This plate closes the motor side of a reducer's rotating carrier. Heights are from its seat on six posts, angles from the line through two cranks.

- Posts on an 85 mm circle: M10 x 20 screws at 50, 130, 230 and 310 degrees, 1:50 taper pins 10 x 26 at 90 and 270.
- 34 balls, 9.5 mm, on a 130 mm circle at height 7; 40 degree contact from the motor side.
- Two crank bearing cups, 35 x 10 mm, at 36 mm radius, backs at 12.72. They are pressed in from the motor side after closing, then backed by a shim of up to 1.05 mm and a 35 x 1.5 mm circlip.
- Gears of 56 mm turn on the cranks from height 20 up, over the screws.
- Half the peak torque, 515 N m, passes to the posts; tilting moment up to 3,340 N m.
- 6,000 needed a year.

The cups go in last, so both crank bores run straight through at 34.985 mm, a 0.015 mm press. Each has a circlip groove instead of a shoulder.

Gears pass 1 mm above the 19 mm plate, so nothing may stand proud. Counterbores 12 mm deep sink the 10 mm screw heads and leave 6.5 mm of steel beneath them. The taper pins lie 4.5 mm below the face.

The material is C45, forged, turned, drilled and bored. The raceway alone is induction-hardened. It and the crank bores are ground with the cover pinned to its posts, so that they run true to the rest of the carrier; cover and posts then stay a pair.

The raceway has a radius of 4.95 mm for the 9.5 mm balls and rises to a 128 mm shoulder, so that the contact can climb under the doubled tilting moment. Between raceway and crank bore 6.7 mm of steel is left.

The part in FreeCAD (millimetres):

```python
"""Carrier cover."""

from math import cos, radians, sin, sqrt

import FreeCAD as App
import Part
from FreeCAD import Vector

CRANK_RADIUS = 36
BAND_WIDTH = 20
CENTRE_HOLE_D = 30
CHAMFER = 0.5
ROOT_RADIUS = 0.8
BALL_D = 9.5
BALL_CIRCLE_D = 130
CONTACT_ANGLE = 40
RACE_RADIUS = 4.95
BALL_INSET = 7  # from the seat on the posts to the ball centres
RACE_SHOULDER_D = 128  # keeps the balls' contact on the raceway in an emergency stop
HOUSING_LIFT = 1  # the output face stands proud of the housing
BAND_START = 25
FLANGE_HEIGHT = HOUSING_LIFT + BAND_START
COVER_THICKNESS = 19
COVER_SHOULDER_HEIGHT = 13
COVER_RIM_D = 122
FACE_RECESS_D = 110
FACE_RECESS_DEPTH = 0.5
POST_CIRCLE_D = 85
POST_SPREAD = 40
SCREW_HOLE_D = 11
COUNTERBORE_D = 17.5
COUNTERBORE_DEPTH = 12.5
DOWEL_D = 10  # ISO 8736 taper pin with a pulling thread, at its small end
DOWEL_TAPER = 1 / 50
DOWEL_DRIVE = 1  # driven this far past its first grip
DOWEL_LENGTH = 26
DOWEL_SINK = 4.5
DOWEL_MOUTH_D = 11.5
WASHER_THICKNESS = 1
CUP_D = 35  # bearing 30202, 15 x 35 x 11.75
CUP_PRESS = 0.015  # in N6 bores, so that a reversing torque cannot shift the cups
CUP_BORE_D = CUP_D - CUP_PRESS
CRANK_PRELOAD = 0.03  # axially over a crank's two bearings, 1.2 kN
TAPER_WIDTH = 11.75
SHIM_THICKNESS = 0.8  # with both bearings at their least width; picked from 0.25 to 1.05 in steps of 0.01, to fill the gap once the cup is pressed to its preload
BORE_CLIP_GROOVE_D = 37  # DIN 472, 35 x 1.5
BORE_CLIP_THICKNESS = 1.5
CLIP_PLAY = 0.1
BAND_BOTTOM = FLANGE_HEIGHT
BAND_TOP = BAND_BOTTOM + BAND_WIDTH
COVER_TOP = BAND_TOP + COVER_THICKNESS
DOWEL_TOP = COVER_TOP - FACE_RECESS_DEPTH - DOWEL_SINK
UPPER_CUP_SEAT = BAND_TOP + WASHER_THICKNESS + TAPER_WIDTH - CRANK_PRELOAD
BORE_CLIP_GROOVE_WIDTH = BORE_CLIP_THICKNESS + CLIP_PLAY
COVER_GROOVE = UPPER_CUP_SEAT + SHIM_THICKNESS - CLIP_PLAY - BAND_TOP


def polar(radius, angle):
    return radius * cos(radians(angle)), radius * sin(radians(angle))


CRANK_PLACES = [(CRANK_RADIUS, 0), (-CRANK_RADIUS, 0)]
DOWEL_ANGLES = [90, 270]
SCREW_ANGLES = [angle + side * POST_SPREAD for angle in DOWEL_ANGLES for side in (-1, 1)]
DOWEL_PLACES = [polar(POST_CIRCLE_D / 2, angle) for angle in DOWEL_ANGLES]
SCREW_PLACES = [polar(POST_CIRCLE_D / 2, angle) for angle in SCREW_ANGLES]
RACE_OFFSET_R, RACE_OFFSET_Z = polar(RACE_RADIUS - BALL_D / 2, CONTACT_ANGLE)
INNER_RACE_R = BALL_CIRCLE_D / 2 + RACE_OFFSET_R - RACE_RADIUS
INNER_RACE_START = BALL_INSET - RACE_OFFSET_Z
INNER_RACE_END = INNER_RACE_START + sqrt(RACE_RADIUS**2 - (INNER_RACE_R + RACE_RADIUS - RACE_SHOULDER_D / 2) ** 2)


def dowel_seat(height):
    """The radius of the taper pins' holes at this height above the output face."""
    return (DOWEL_D + (height - DOWEL_TOP + DOWEL_LENGTH - DOWEL_DRIVE) * DOWEL_TAPER) / 2


def revolved(wire):
    """The solid of a closed profile in the XZ plane, turned about the Z axis."""
    return Part.Face(wire).revolve(Vector(0, 0, 0), Vector(0, 0, 1), 360)


def bored(diameter, bottom, top, lead=CHAMFER):
    """A through hole between two faces, chamfered at both."""
    points = [(0, bottom), (diameter / 2 + lead, bottom), (diameter / 2, bottom + lead), (diameter / 2, top - lead), (diameter / 2 + lead, top), (0, top), (0, bottom)]
    return revolved(Part.makePolygon([Vector(r, 0, z) for r, z in points]))


rim, recess, shoulder = COVER_RIM_D / 2, FACE_RECESS_D / 2, RACE_SHOULDER_D / 2
face = COVER_THICKNESS - FACE_RECESS_DEPTH
race_start, race_end = Vector(INNER_RACE_R, 0, INNER_RACE_START), Vector(shoulder, 0, INNER_RACE_END)
race_centre = Vector(INNER_RACE_R + RACE_RADIUS, 0, INNER_RACE_START)
race_middle = race_centre + (race_start + race_end - race_centre * 2).normalize() * RACE_RADIUS
root_start = Vector(rim + ROOT_RADIUS, 0, COVER_SHOULDER_HEIGHT)
root_end = Vector(rim, 0, COVER_SHOULDER_HEIGHT + ROOT_RADIUS)
root_inset = ROOT_RADIUS * (1 - sqrt(0.5))
root_middle = Vector(rim + root_inset, 0, COVER_SHOULDER_HEIGHT + root_inset)

section = Part.Wire([
    Part.makePolygon([race_end, Vector(shoulder, 0, COVER_SHOULDER_HEIGHT), root_start]),
    Part.Arc(root_start, root_middle, root_end).toShape(),
    Part.makePolygon([
        root_end,
        Vector(rim, 0, COVER_THICKNESS - CHAMFER),
        Vector(rim - CHAMFER, 0, COVER_THICKNESS),
        Vector(recess, 0, COVER_THICKNESS),
        Vector(recess, 0, face),
        Vector(0, 0, face),
        Vector(0, 0, 0),
        Vector(INNER_RACE_R - CHAMFER, 0, 0),
        Vector(INNER_RACE_R, 0, CHAMFER),
        race_start,
    ]),
    Part.Arc(race_start, race_middle, race_end).toShape(),
])
cover = revolved(section)
cover = cover.cut(bored(CENTRE_HOLE_D, 0, face))

cup_bore = bored(CUP_BORE_D, 0, face)
for x, y in CRANK_PLACES:
    cover = cover.cut(cup_bore.translated(Vector(x, y, 0)))
    cover = cover.cut(Part.makeCylinder(BORE_CLIP_GROOVE_D / 2, BORE_CLIP_GROOVE_WIDTH, Vector(x, y, COVER_GROOVE)))

for x, y in SCREW_PLACES:
    cover = cover.cut(Part.makeCylinder(SCREW_HOLE_D / 2, COVER_THICKNESS + 1, Vector(x, y, -1)))
    cover = cover.cut(Part.makeCylinder(COUNTERBORE_D / 2, COUNTERBORE_DEPTH - FACE_RECESS_DEPTH, Vector(x, y, COVER_THICKNESS - COUNTERBORE_DEPTH)))
    cover = cover.cut(Part.makeCone(COUNTERBORE_D / 2, COUNTERBORE_D / 2 + CHAMFER, CHAMFER, Vector(x, y, face - CHAMFER)))

for x, y in DOWEL_PLACES:
    cover = cover.cut(Part.makeCylinder(DOWEL_MOUTH_D / 2, DOWEL_SINK, Vector(x, y, face - DOWEL_SINK)))
    cover = cover.cut(Part.makeCone(DOWEL_MOUTH_D / 2, DOWEL_MOUTH_D / 2 + CHAMFER, CHAMFER, Vector(x, y, face - CHAMFER)))
    cover = cover.cut(Part.makeCone(dowel_seat(BAND_TOP), dowel_seat(DOWEL_TOP), DOWEL_TOP - BAND_TOP, Vector(x, y, 0)))

result = cover.removeSplitter()
Part.show(result)
```
